Two upright gas pipes, 40 thick, run down beside a trolley and end in hoses to another machine. They need a holder on the trolley, one to a machine, 60 a year.

Heights count from the floor, and distances outward from the trolley's side. That side is a lip of 3 mm DC01 sheet from 88 to 133 high, its top edge rounded to 6. The pipes stand 130 out and 110 apart. Each is held by a bought clip at height 340, whose weld foot ends 94 out.

At height 260 each pipe has a hose joint with a clamp 70 across and 16 wide. It must open freely.

When the trolley is moved, the hoses pull: allow 50 N at each clip, down or away from the trolley. Indoor use.

The holder has to start at the lip, get past the hose clamps and end 94 out. I make it from one blank of 6 mm S235, laser-cut and folded twice. It is powder-coated with the trolley, after it is welded to the lip and the clips' feet to it.

A limb 40 wide stands against the lip from height 92, with 35 of flat overlap to weld, up to 127. It rises close to the trolley, well inside the clamps. At 300, 32 above them, it turns outward, and at 94 out it turns up again. A limb that went straight up at 94 would all but touch the clamps.

The upper end widens to a bar 150 long and 40 high, centred on 340. It takes both clips' feet with 20 to spare beyond each pipe's axis.

The worst pull is outward: 100 N at 213 above the weld gives 21.3 N m. A section of 40 x 6 has 240 mm³, so 89 MPa. The limb stands behind one pipe only, so the other's 50 N, 110 aside, also twists it with 5.5 N m. That adds 13 MPa of shear and makes 91 MPa together, well under the steel's 235.

The lip is the weaker side. It takes the same 21.3 N m, spread over some 110 of its length: the limb's 40 and 35 to each side. At 3 thick that has 165 mm³, so 129 MPa, and DC01 yields from 140. It holds, but with little in hand.

The part in build123d (millimetres):

```python
"""Pipe stay. Reaches out from the trolley's lip to the clips of both pipes. z counts from the floor and x from the trolley's side, with outward negative."""

from build123d import *

TRAP_AT = (200, 335)
TRAP_PORT = 55
CLIP_H = 36
BESIDE_DECK = -130
LINK_Y, FRONT_HEADER_Y, STAY_ZS, STAY_W, STAY_T = 170, TRAP_AT[1] - TRAP_PORT, (92, 300, 340), 40, 6


def block(x0, x1, y0, y1, z0, z1, mode=Mode.ADD):
    with Locations((x0, y0, z0)):
        Box(x1 - x0, y1 - y0, z1 - z0, align=Align.MIN, mode=mode)


def inset(points, t):
    """The line that runs t to the left of an open line."""
    spots = [Vector(p) for p in points]
    lefts = [Vector(a.Y - b.Y, b.X - a.X).normalized() for a, b in zip(spots, spots[1:])]
    moved = [p + (m + n) * (t / (1 + m.dot(n))) for p, m, n in zip(spots, lefts[:1] + lefts, lefts + lefts[-1:])]
    return [(p.X, p.Y) for p in moved]


def folded(points, t, length, plane=Plane.YZ, inside=None):
    """Sheet that lies to the left of a line through points, bent to an inside radius of t unless another is given."""
    other, inside = inset(points, t), inside or t
    spots = [Vector(p) for p in points]
    radii = [inside + t if (b - a).cross(c - b).Z > 0 else inside for a, b, c in zip(spots, spots[1:], spots[2:])]
    with BuildSketch(plane) as section:
        with BuildLine():
            FilletPolyline(*points, radius=radii)
            FilletPolyline(*other, radius=[2 * inside + t - radius for radius in radii])
            Line(points[0], other[0])
            Line(points[-1], other[-1])
        make_face()
    extrude(section.sketch, length / 2, both=True)


(low, knee, high), face = STAY_ZS, BESIDE_DECK + CLIP_H
with BuildPart() as stay:
    folded([(face, high), (face, knee), (-STAY_T, knee), (-STAY_T, low)], STAY_T, STAY_W, Plane.XZ.offset(-LINK_Y))
    block(face, face + STAY_T, LINK_Y - STAY_W / 2, FRONT_HEADER_Y + STAY_W / 2, high - STAY_W / 2, high + STAY_W / 2)

result = stay.part
```
